A quadcopter motor sits on a plate above its arm tube. Your part is the opposite plate, below the tube, which completes the clamp. The datum is the motor's axis, with x along the arm.

Two clamp blocks bear on your plate at x = ±21.5. Each is 5 mm along the arm and 27 mm across. M2.5 screws pass through plate and blocks on 43 x 21.5 mm, each pulled to about 200 N.

Motors are changed with the clamp shut, from your side. Two M3 screws at x = ±8 must pass your plate, heads of 5.7 mm included, and go on through 7 mm holes in the tube at x = ±8.5. Two more, 9.5 mm to either side of the tube's axis, go in from the open sides, but their 2 mm hex key comes through your plate.

It flies outdoors and must be light. 1,600 a year.

The screws pull straight onto the clamp blocks, so the plate is squeezed more than bent. Phenolic laminate of 1.5 mm, drilled and routed, is light and needs no tooling.

It is 27 mm wide, like the blocks, and 49 mm long at the sides, with ends bowed out to 53 mm. This covers both blocks and leaves 1.4 mm beside the 2.7 mm screw holes.

Access for the motor screws shapes the rest. Two 9 mm ports pass the 5.7 mm heads. I centre them at x = ±11, not ±8, which keeps 3.5 mm of sheet to the 6 mm hole in the middle. The port's edge is then at 6.5 mm, so a 2 mm key at 8 mm still goes straight down. Slots 24 x 3.5 mm, centred 10 mm to either side, let the key reach the other pair.

The model, in build123d:

```python
"""Box plate."""

from build123d import *

SHEET = 1.5
M25_CLEAR = 2.7
BOX_W = 27
BOX_L = 53
BOX_SIDE_L = 49
BOX_FILLET = 2
BOX_PITCH = (43, 21.5)
BOX_HOLE_D, BOX_PORT_D, BOX_PORT_X = 6, 9, 11
BOX_SLOT_L, BOX_SLOT_W, BOX_SLOT_Y = 24, 3.5, 10


def corners(pitch_x, pitch_y):
    """The four corners of a centred hole pattern."""
    return [(i * pitch_x / 2, j * pitch_y / 2) for i, j in ((-1, -1), (1, -1), (1, 1), (-1, 1))]


BOX_SCREWS = corners(*BOX_PITCH)


def box_outline(side_x, tip_x):
    """Straight sides and bowed ends; the outer end has its corners at side_x and its crown at tip_x."""
    back, half = -BOX_SIDE_L / 2, BOX_W / 2
    with BuildSketch() as outline:
        with BuildLine():
            Line((back, -half), (side_x, -half))
            ThreePointArc((side_x, -half), (tip_x, 0), (side_x, half))
            Line((side_x, half), (back, half))
            ThreePointArc((back, half), (-BOX_L / 2, 0), (back, -half))
        make_face()
        fillet(outline.vertices(), BOX_FILLET)
        with Locations(*BOX_SCREWS):
            Circle(M25_CLEAR / 2, mode=Mode.SUBTRACT)
    return outline.sketch


with BuildPart() as plate:
    with BuildSketch():
        add(box_outline(BOX_SIDE_L / 2, BOX_L / 2))
        Circle(BOX_HOLE_D / 2, mode=Mode.SUBTRACT)
        with GridLocations(2 * BOX_PORT_X, 0, 2, 1):
            Circle(BOX_PORT_D / 2, mode=Mode.SUBTRACT)
        with GridLocations(0, 2 * BOX_SLOT_Y, 1, 2):
            SlotOverall(BOX_SLOT_L, BOX_SLOT_W, mode=Mode.SUBTRACT)
    extrude(amount=SHEET)

result = plate.part
```
